The middle stage of a telescopic fork has two side beams, joined by four cross members. Please design the cross member; 400 a year.

Datum: centre of the stage, y across, z up.

- Beams: inner faces at y ±72, which this part alone must hold parallel. M5 screws come through them at z ±13.
- A toothed rack hangs below at y -23, back at z -14, held by an M4 screw from above.
- A sensor flag hangs at y -46, also from z -14 and on M4.
- Two other racks pass at y 0, with tooth tips at z ±16.
- Fixed buffers pass at up to y 57, with tops at z ±19.9.

The drive pushes the hanging rack lengthwise with up to 1,470 N, shared by the four.

Because these four pieces set the stage's width, their ends are milled to 144 mm after the outline has been laser cut from 9.53 mm 6061-T6.

The middle is 28 mm high, which puts the hanging rack's seat at z -14 and clears the passing teeth by 2 mm. At that height the M5 holes at z ±13 would break out, so beyond y ±56 the ends grow to 38 mm. That still passes the buffers by 0.9 mm. Each end has two M5 threads, 12 mm deep.

Two 4.5 mm holes run through the full height for the screws of rack and flag. One member's share of the push is 368 N at y -23. As a simply supported beam it sees 368 x 49 x 95/144 = 11.9 N m, about 31 MPa beside the hole.

The part in CadQuery (millimetres):

```python
"""Fork rib. Joins the beams and carries the drive rack; its milled ends set the stage's width. x across the stage (the brief's y), y up (the brief's z)."""

import cadquery as cq

PLATE = 9.53
PITCH = {3: 0.5, 4: 0.7, 5: 0.8, 6: 1, 8: 1.25}
CORE = {3: 2.5, 4: 3.3, 5: 4.2, 6: 5, 8: 6.8}
CLEAR = {3: 3.4, 4: 4.5, 5: 5.5, 6: 6.6, 8: 9}
RACK_SCREW_X = (-330, -110, 110, 330)
DRIVE_LANE = -23
BEAM_Y = 72
GROOVE_OFF = 13
RIB_WAIST = 14
RIB_END = 19
RIB_WAIST_Y = 56
CENTRE_SWITCH_AT = (RACK_SCREW_X[2], -46)

BOTH = (-1, 1)


def turned(*profile):
    """A solid of revolution about z from its (radius, z) outline."""
    return cq.Workplane("XZ").polyline(profile).close().revolve(360, (0, 0), (0, 1))


def blind(d, depth):
    """What tap and drill take from a blind hole whose mouth is at z = 0."""
    r, floor = CORE[d] / 2, depth + 2 * PITCH[d]
    return turned((0, 0), (d / 2, 0), (d / 2, -depth), (r, -depth), (r, -floor), (0, -floor - 0.6 * r))


def rib_blank():
    waist = (
        cq.Workplane("XY")
        .rarray(1, 2 * (RIB_WAIST + RIB_END), 1, 2)
        .rect(2 * RIB_WAIST_Y, 2 * RIB_END)
        .extrude(PLATE / 2, both=True)
        .edges("|Z")
        .fillet(4)
    )
    return cq.Workplane("XY").box(2 * BEAM_Y, 2 * RIB_END, PLATE).cut(waist)


screw_holes = (
    cq.Workplane("XZ")
    .pushPoints([(lane, 0) for lane in (DRIVE_LANE, CENTRE_SWITCH_AT[1])])
    .circle(CLEAR[4] / 2)
    .extrude(RIB_END, both=True)
)
rib = rib_blank().cut(screw_holes)

end_hole = blind(5, 12).val()
for s in BOTH:
    for k in BOTH:
        mouth = cq.Plane(origin=(s * BEAM_Y, k * GROOVE_OFF, 0), xDir=(0, 1, 0), normal=(s, 0, 0))
        rib = rib.cut(cq.Workplane(obj=end_hole.moved(mouth.location)))

result = rib
```
